At the bottom of a spray tank, a threaded neck points down. We need the cap that closes it and connects the pump's suction line. It comes off by hand for rinsing.

- The neck has an M32 x 1.5 thread and stands 13 mm out from the tank, including a 2 mm flange 42 mm across. Its bore is 22 mm.
- A flat rubber gasket, 32.4 mm outside, 22 inside and 2 thick, seals on the neck's end, squeezed by 0.3 mm. It should not fall out when the cap is off.
- A bought hose elbow screws in from below at the centre: G1/4, thread 7 mm long, with its own seal. It reaches 19.3 mm below the cap and turns with it.
- The pump lies underneath, with its top 43 mm below the tank.

The liquid's head is only 0.02 bar, but a leak here lets the pump suck air. Crop chemicals touch every face. Make 200 a year.

Acetal takes a clean thread and stands up to most crop chemicals. At 200 a year the cap is turned, threaded and tapped from bar, with no mould to pay for.

A boss 8 mm high and 19 mm across fully holds the elbow's 7 mm of G1/4 thread. It stands up into the neck's 22 mm bore, so the crown round it is only 2.5 mm thick. The ring round the boss keeps back 0.5 mL of liquid, which stays in the cap when it comes off and must be tipped out.

The skirt is 6 mm deep and has 3 mm of thread, two full turns. The boss leaves 5.7 mm beside it for a small threading tool. With the gasket squeezed the skirt ends 6.7 mm short of the neck's flange, so the gasket always takes the load.

Behind the M32 x 1.5 thread is a relief 3 mm long and 32.4 mm across. It lets the threading tool run out, and the gasket springs into it and stays there when the cap is off.

The cap is 40 mm across and 8.5 mm high, with 4 mm of wall outside the thread. Twelve flutes, 1.3 mm deep, give wet fingers a grip and leave at least 2.5 mm of wall.

The cap is this low so that it comes off with the pump in place. Closed, it stands 13 + 1.7 + 2.5 = 17.2 mm below the tank and the elbow reaches down to 36.5 mm, 6.5 mm above the pump. The skirt must drop 6 - 1.7 = 4.3 mm to leave the neck, which leaves 2.2 mm to spare. With a plain 8 mm crown and a 10 mm skirt, the elbow would have 1 mm of room for a drop of 8.3 mm. The elbow sits 5.5 mm higher than under that crown, and the hose's bend takes this up.

CAD program (CadQuery, mm):

```python
"""Outlet cap."""

import cadquery as cq

CAP_WALL = 4
GRIPS = 12
GRIP_D = 8
GRIP_DEEP = 1.3
OUTLET_NECK = dict(d=32, pitch=1.5, crown=2.5, deep=6)
PORT_D = 13.16
BOSS_D = 19  # it stands in the neck's bore, so that the cap is low enough to come off over the pump
BOSS_HIGH = 8


def screw_cap(d, pitch, crown, deep):
    """Its crown lies on z = 0 and it opens upward; the gasket lies in the thread's relief, and flutes give the grip."""
    r, rim, relief = d / 2, crown + deep, crown + 2 * pitch
    body = (
        cq.Workplane("XZ")
        .polyline([
            (0, 0),
            (r + CAP_WALL - 1.5, 0),
            (r + CAP_WALL, 1.5),
            (r + CAP_WALL, rim),
            (r, rim),
            (r, relief),
            (r + 0.2, relief),
            (r + 0.2, crown),
            (0, crown),
        ])
        .close()
        .revolve(360, (0, 0), (0, 1))
    )
    flutes = (
        cq.Workplane("XY")
        .polarArray(r + CAP_WALL + GRIP_D / 2 - GRIP_DEEP, 0, 360, GRIPS)
        .circle(GRIP_D / 2)
        .extrude(rim)
    )
    return body.cut(flutes)


boss = cq.Workplane("XY").circle(BOSS_D / 2).extrude(BOSS_HIGH)  # for the elbow's thread
port = cq.Workplane("XY").circle(PORT_D / 2).extrude(BOSS_HIGH)

result = screw_cap(**OUTLET_NECK).union(boss).cut(port)
```
